On this aircraft the horizontal tail sits on top of the fin, and we need its lower skin. Datum: leading edge on the centreline, x rearward, y to the left.

The outer contour, from the nose, is radius 4 mm to a slope of 33°, 20 mm to 12° and 170 mm to -4°, with 3 mm straights between, then straight to the rear spar's back at x = 136. A nose strip covers the first 3 mm. The tips start at y = ±283.

The fin's pedestal comes up through the skin at x = 46 to 124, y = ±6.5. A flush servo hatch lies at x = 47 to 87, y = -62 to -13.5, with 3 mm corners; a frame is glued inside round its opening. Ribs leave bays of about 70 mm. The whole tail carries 25 N at worst. Five are made each year.

25 N over the whole tail is only about 240 Pa. In a 70 mm bay a 2 mm foam sheet sees about 0.2 MPa, so thickness is a matter of handling and twist. I use 2 mm rigid foam, cut flat by laser and then formed warm over a mould. It must not be PVC foam, which gives off hydrogen chloride under the laser. One piece runs from tip to tip, 566 mm, without a joint at the middle, where the load leaves.

The section curves one way only. Its front edge lies on the short straight behind the nose radius, so the sheet avoids the 4 mm bend.

Two openings are cut through. The one for the pedestal is 79 x 14 mm, 0.5 mm clear all round, so that the load passes to the structure inside and not to the skin's edge. The hatch has 0.3 mm all round. Between them only a strip about 6 mm wide remains. It is the weak spot in handling until the servo frame is glued behind it.

The part in OpenSCAD (millimetres):

```openscad
// Stabiliser bottom skin. Origin at the leading edge on the centreline; here x runs forward, so the brief's x is negative; y to the left, z up.

$fn = 96;

PLY = 3;
SHEETING = 2;
TAIL_FLANK = [[4, 33], [20, 12], [170, -4]];  // radius, slope after it
LAND = 3;  // straight between two arcs
TAIL_DEPTH = 136;  // nose to the rear spar's back
SERVO_HATCH = [-25, 15, -44, 4.5];
HATCH_RADIUS = 3;
HATCH_GAP = 0.3;
TAIL_SERVO = [-62, 0];
STAB_HALF = 286;
PEDESTAL = [-124, -46, 6.5];
ELEVATOR_ROD_Y = -18;
ARC_STEPS = 24;

// A path is a list of [x, z, heading].
function last(path) = path[len(path) - 1];

function straight(p, length) = [p[0] + length * cos(p[2]), p[1] + length * sin(p[2]), p[2]];

function arc(p, radius, angle) = [
    for (i = [0:ARC_STEPS])
        let (h = p[2] + angle * i / ARC_STEPS)
        [p[0] + radius * (sin(h) - sin(p[2])), p[1] - radius * (cos(h) - cos(p[2])), h]
];

// From the middle of the first land to the rear spar's back
function flank(arcs, depth) =
    let (
        nose = last(arc([0, 0, 90], arcs[0][0], 90 - arcs[0][1])),
        shoulder = arc(straight(nose, LAND), arcs[1][0], arcs[0][1] - arcs[1][1]),
        side = arc(straight(last(shoulder), LAND), arcs[2][0], arcs[1][1] - arcs[2][1]),
        end = last(side)
    )
    concat(
        [straight(nose, LAND / 2)],
        shoulder,
        side,
        [[-depth, end[1] + (end[0] + depth) * tan(arcs[2][1]), end[2]]]
    );

function inset(path, by) = [for (p = path) [p[0] - by * sin(p[2]), p[1] + by * cos(p[2]), p[2]]];

module band(path, thick) {
    inner = inset(path, thick);
    polygon(concat(
        [for (p = path) [p[0], p[1]]],
        [for (i = [len(inner) - 1:-1:0]) [inner[i][0], inner[i][1]]]
    ));
}

// A servo hatch's outline, drawn out through the section.
module hatch_outline(x, y, by = 0) {
    translate([x, y, -30])
        linear_extrude(30)
            offset(r = HATCH_RADIUS + by)
                offset(delta = -HATCH_RADIUS)
                    translate([SERVO_HATCH[0], SERVO_HATCH[2]])
                        square([SERVO_HATCH[1] - SERVO_HATCH[0], SERVO_HATCH[3] - SERVO_HATCH[2]]);
}

module pedestal_opening() {
    half = PEDESTAL[2] + 0.5;
    translate([PEDESTAL[0] - 0.5, -half, -20])
        cube([PEDESTAL[1] - PEDESTAL[0] + 1, 2 * half, 20]);
}

difference() {
    rotate([90, 0, 0])
        linear_extrude(2 * (STAB_HALF - PLY), center = true)
            mirror([0, 1])
                band(flank(TAIL_FLANK, TAIL_DEPTH), SHEETING);
    pedestal_opening();
    hatch_outline(TAIL_SERVO[0], ELEVATOR_ROD_Y, HATCH_GAP);
}
```
